Wheel body for a learner's robot car, pushed onto the gearbox shaft by hand and pulled off again for packing. Distances are from the gearbox's outer face, along the shaft.

- Shaft: 5.4 mm with two flats 3.7 mm apart at 0.8 mm, tapering 0.6° a side to its tip at 9 mm.
- Screw heads beside the shaft, 19 to 26 mm from its axis, stand out 4.9 mm.
- Elastic tyre, 26 mm wide: two beads of 47.5 mm bore, relaxed, with outer edges 23.4 mm apart. Outside the beads its side openings are 52 mm.
- The tyre's middle lies at 18.9 mm.
- Load 4 N; torque up to 0.23 N m.
- It should look like a car wheel.
- 40,000 a year, indoor use.

ABS moulds cleanly and has enough give for a push fit. The socket is 7 mm deep and follows the shaft's taper with 0.04 mm of clearance. One small rib on each flat is crushed by 0.1 mm and holds the wheel, while the flats drive. Over the 6 mm behind the lead-in, 0.23 N m presses on them with about 15 MPa.

The rim's inner face stays 1 mm outside the screw heads. The hub is only 8.2 mm across, so it can reach 3.9 mm further in, to where the shaft is.

The tyre sits on a 49 mm seat between two 52 mm flanges, each 1.3 mm thick. This groove needs two slides in the mould. The barrel wall is also 1.3 mm at its inner end, and its draft thickens it to 1.7 mm at the spokes.

Five spokes near the outer face, each backed by a thin rib, carry the load to the hub. A bowl with mock studs gives the look of a car wheel.

The model, in FreeCAD:

```python
"""Rim.

z = 0 in the middle of the tread, 18.9 mm outside the gearbox's outer face, and z points away from the gearbox.
Depths count from the wheel's own outer face, WHEEL_OFFSET from 8.7 mm inside the gearbox's.
"""

import math
import FreeCAD as App
import Part
from FreeCAD import Vector

DRAFT, CORE_DRAFT = 1, 0.6  # degrees, on moulded walls and on bosses and core pins
SOCKET_PLAY, CRUSH, CRUSH_RIB_R = 0.04, 0.1, 0.3  # a push-on socket clears its shaft, and a rib on each flat is crushed by so much
BRACKET_T = 2.5
OUTER_DEPTH = 8.7
SHAFT_D = 5.4
SHAFT_FLATS = 3.7
SHAFT_OUT = 9
JOURNAL_OUT = 0.8
WHEEL_W = 26
WHEEL_GAP = 1
RIM_D, FLANGE_T, SEAT_D, BARREL_BORE, LIP_BORE = 52, 1.3, 49, 46.4, 48.6
LEDGE_BORE, LEDGE_DEPTH, SPOKE_BACK = 41.4, 3.2, 4.5
SPOKES, SPOKE_TIP_R, SPOKE_TIP_W, SPOKE_FLARE, SPOKE_ROOT_R, SPOKE_DRAFT, SPOKE_DEPTHS = 5, 21.8, 5.8, 6, 5.5, 6, (0.8, 1.8)
SPOKE_EDGE, DIMPLE_R, DIMPLE_D = 0.7, 14, 1.6
BOWL_D, BOWL_FLOOR_D, BOWL_DEPTH, BOWL_WALL, HUB_CAP_D, HUB_CAP_DEPTH = 18, 14.6, 6, 1.5, 9.6, 2.5
STUD_R, STUD_D, STUD_H = 6.2, 1.4, 1.8
RIB_T, RIB_DEPTHS, WHEEL_HUB_D, SOCKET_L, HUB_CORE_D = 1.3, (10, 15), 8.2, 7, 3.3
PAN_HEAD = (5.6, 2.4)
WHEEL_OFFSET = OUTER_DEPTH + BRACKET_T + PAN_HEAD[1] + WHEEL_GAP + WHEEL_W / 2
HUB_OUT = WHEEL_OFFSET - WHEEL_W / 2 - (OUTER_DEPTH + SHAFT_OUT - SOCKET_L)  # the shaft's tip stops on the socket's floor
ORIGIN, Z = Vector(0, 0, 0), Vector(0, 0, 1)


def tan(degrees):
    return math.tan(math.radians(degrees))


def polar(r, degrees):
    return r * math.cos(math.radians(degrees)), r * math.sin(math.radians(degrees))


def around(*shapes):
    """Copies of the shapes for each of the spokes."""
    return [shape.rotated(ORIGIN, Z, 360 / SPOKES * k) for k in range(SPOKES) for shape in shapes]


def line(start, end):
    return Part.LineSegment(start, end).toShape()


def drafted_bar(x, length, width, z, height, draft):
    """A bar along x whose sides lean inwards from z to z + height."""
    wide, narrow = width / 2, width / 2 - abs(height) * tan(draft)
    corners = [Vector(x, -wide, z), Vector(x, wide, z), Vector(x, narrow, z + height), Vector(x, -narrow, z + height)]
    return Part.Face(Part.makePolygon(corners + corners[:1])).extrude(Vector(length, 0, 0))


def drafted_pin(d, z, height, draft):
    return Part.makeCone(d / 2, d / 2 - height * tan(draft), height, Vector(0, 0, z))


def flatted(d, flats, z, height, draft):
    """A drafted pin with two flats that face +y and -y."""
    return drafted_pin(d, z, height, draft).common(drafted_bar(-d, 2 * d, flats, z, height, draft))


def half_section(*corners):
    """A face in the XZ plane, to be revolved about z, from corners (r, z) or (r, z, fillet radius)."""
    points = [Vector(corner[0], 0, corner[1]) for corner in corners]
    spans = []  # start, middle and end of each corner
    for i, corner in enumerate(corners):
        point = points[i]
        if len(corner) == 2:
            spans.append((point, None, point))
            continue
        radius = corner[2]
        to_last = (points[i - 1] - point).normalize()
        to_next = (points[(i + 1) % len(points)] - point).normalize()
        half = to_last.getAngle(to_next) / 2
        reach = radius / math.tan(half)
        middle = point + (to_last + to_next).normalize() * (radius / math.sin(half) - radius)
        spans.append((point + to_last * reach, middle, point + to_next * reach))
    edges = []
    for i, (start, middle, end) in enumerate(spans):
        edges.append(line(spans[i - 1][2], start))
        if middle is not None:
            edges.append(Part.Arc(start, middle, end).toShape())
    return Part.Face(Part.Wire(edges))


def turned(*corners):
    return half_section(*corners).revolve(ORIGIN, Z, 360)


def shaft_taper(from_tip):
    """How much the drafted output shaft is under its full size, that far from its tip."""
    return 2 * (SHAFT_OUT - JOURNAL_OUT - from_tip) * tan(CORE_DRAFT)


def shaft_socket(from_tip, z):
    """The socket, from height z, that grips the output shaft from that far from its tip."""
    d, flats = SHAFT_D - shaft_taper(from_tip), SHAFT_FLATS - shaft_taper(from_tip)
    socket = flatted(d + SOCKET_PLAY, flats + SOCKET_PLAY, z, from_tip, CORE_DRAFT)
    y = flats / 2 + CRUSH_RIB_R - CRUSH
    crush_ribs = [Part.makeCone(CRUSH_RIB_R, CRUSH_RIB_R + from_tip * tan(CORE_DRAFT), from_tip, Vector(0, side * y, z)) for side in (-1, 1)]
    return socket.cut(crush_ribs)


def spoke_star():
    """The five spokes, drafted from where they are widest, at their back."""
    half_gap = 180 / SPOKES
    root_w = SPOKE_TIP_W / 2 + SPOKE_TIP_R * tan(SPOKE_FLARE)
    valley_r = root_w / (polar(1, half_gap)[1] + polar(1, half_gap)[0] * tan(SPOKE_FLARE))
    centre_r = valley_r + SPOKE_ROOT_R / polar(1, half_gap + SPOKE_FLARE)[1]
    centre = Vector(*polar(centre_r, half_gap), 0)

    def corners(height):
        """Tip corner, start of the root fillet and middle of the root fillet, on the +y side of the first spoke."""
        z, inset = WHEEL_W / 2 - SPOKE_BACK + height, height * tan(SPOKE_DRAFT)
        tip_r, root_r = SPOKE_TIP_R - inset, SPOKE_ROOT_R + inset
        tip_y = root_w - inset / polar(1, SPOKE_FLARE)[0] - tip_r * tan(SPOKE_FLARE)
        x, y = polar(root_r, -90 - SPOKE_FLARE)
        return Vector(tip_r, tip_y, z), Vector(centre.x + x, centre.y + y, z), Vector(*polar(centre_r - root_r, half_gap), z)

    def other_side(point):
        return Vector(point.x, -point.y, point.z)

    def wall(a, b, c, d):
        return Part.Face(Part.makePolygon([a, b, c, d, a]))

    def end_face(tip, root, valley):
        next_root = App.Rotation(Z, 2 * half_gap).multVec(other_side(root))
        return Part.Face(Part.Wire(around(line(other_side(root), other_side(tip)), line(other_side(tip), tip), line(tip, root),
                                          Part.Arc(root, valley, next_root).toShape())))

    low, high = corners(0), corners(SPOKE_BACK)
    walls = around(wall(other_side(low[0]), low[0], high[0], other_side(high[0])),
                   wall(low[0], low[1], high[1], high[0]),
                   wall(other_side(low[1]), other_side(low[0]), other_side(high[0]), other_side(high[1])),
                   line(low[1], high[1]).revolve(centre, Vector(0, 0, -1), 180 - 2 * (half_gap + SPOKE_FLARE)))
    return Part.makeSolid(Part.makeShell(walls + [end_face(*low), end_face(*high)]))


def stud_outline(r, z):
    """A slot along x."""
    start, end = STUD_R - STUD_D, STUD_R
    return Part.Wire([line(Vector(start, -r, z), Vector(end, -r, z)),
                      Part.Arc(Vector(end, -r, z), Vector(end + r, 0, z), Vector(end, r, z)).toShape(),
                      line(Vector(end, r, z), Vector(start, r, z)),
                      Part.Arc(Vector(start, r, z), Vector(start - r, 0, z), Vector(start, -r, z)).toShape()])


face = WHEEL_W / 2
back, hub_end, bowl_floor = face - SPOKE_BACK, -face - HUB_OUT, face - BOWL_DEPTH
rim_r, seat_r, bore_r, hub_r = RIM_D / 2, SEAT_D / 2, BARREL_BORE / 2, WHEEL_HUB_D / 2
top_bore = bore_r - (back + face) * tan(DRAFT)

spokes = spoke_star().common(turned((BOWL_D / 2, face - SPOKE_DEPTHS[0]), (rim_r, face - SPOKE_DEPTHS[1]), (rim_r, back), (0, back), (0, face - SPOKE_DEPTHS[0])))
# the long front edges and the roots between them; the only straight edge there is the seam of the front
spokes = spokes.makeFillet(SPOKE_EDGE, [e for e in spokes.Edges if e.BoundBox.ZMin > back + 1 and type(e.Curve) is not Part.Line
                                        and BOWL_D / 2 + 1 < math.hypot(e.CenterOfMass.x, e.CenterOfMass.y) < LEDGE_BORE / 2])
spokes = spokes.cut(around(Part.makeSphere(DIMPLE_D * 0.6 + 0.1, Vector(DIMPLE_R, 0, face - SPOKE_DEPTHS[0] + DIMPLE_D / 2 - 0.2))))

# one behind each spoke
rib = drafted_bar(hub_r - 0.3, bore_r - hub_r + 0.6, RIB_T, back, SPOKE_BACK - RIB_DEPTHS[1], DRAFT)
rib = rib.common(turned((0, back), (0, face - RIB_DEPTHS[0]), (BOWL_D / 2, face - RIB_DEPTHS[0]), (seat_r, face - RIB_DEPTHS[1]), (seat_r, back)))
ribs = around(rib)

# barrel with its two flanges, the outer lip and the ledge that the spokes stand on
barrel = turned((bore_r, -face, 0.4), (rim_r, -face, 0.4), (rim_r, FLANGE_T - face - 0.1), (seat_r, FLANGE_T - face), (seat_r, face - FLANGE_T),
                (rim_r, face - FLANGE_T + 0.1), (rim_r, face, 0.6), (LIP_BORE / 2, face, 0.8), (bore_r, face - FLANGE_T), (top_bore, face - LEDGE_DEPTH, 0.6),
                (LEDGE_BORE / 2 + 0.1, face - LEDGE_DEPTH), (LEDGE_BORE / 2, back), (top_bore, back))
# hub, and the back of the bowl round its cap
hub = turned((0, hub_end), (hub_r, hub_end, 0.4), (hub_r + (bowl_floor - hub_end) * tan(DRAFT), bowl_floor - BOWL_WALL),
             (BOWL_FLOOR_D / 2 + BOWL_WALL - 0.3, bowl_floor - BOWL_WALL, 1.5), (BOWL_D / 2 + 0.6, back), (0, back))
rim = barrel.fuse([spokes] + ribs + [hub]).removeSplitter()
bowl = turned((HUB_CAP_D / 2 + 0.15, bowl_floor), (BOWL_FLOOR_D / 2, bowl_floor, 0.8), (BOWL_D / 2 + 0.2, face), (0, face),
              (0, face - HUB_CAP_DEPTH), (HUB_CAP_D / 2, face - HUB_CAP_DEPTH, 0.6))
rim = rim.cut(bowl)
# mock wheel studs
stud = Part.makeLoft([stud_outline(STUD_D / 2, bowl_floor), stud_outline(STUD_D / 2 - STUD_H * tan(3 * DRAFT), bowl_floor + STUD_H)], True, True)
rim = rim.fuse(around(stud)).removeSplitter()
# socket for the TT shaft, with its lead-in; the hub is cored out behind it
rim = rim.cut(shaft_socket(SOCKET_L, hub_end))
rim = rim.cut(flatted(SHAFT_D + 0.6, SHAFT_FLATS + 0.6, hub_end, 1, 30))
rim = rim.cut(drafted_pin(HUB_CORE_D, hub_end + SOCKET_L, back - hub_end - SOCKET_L, CORE_DRAFT))

result = rim.removeSplitter()
Part.show(result)
```
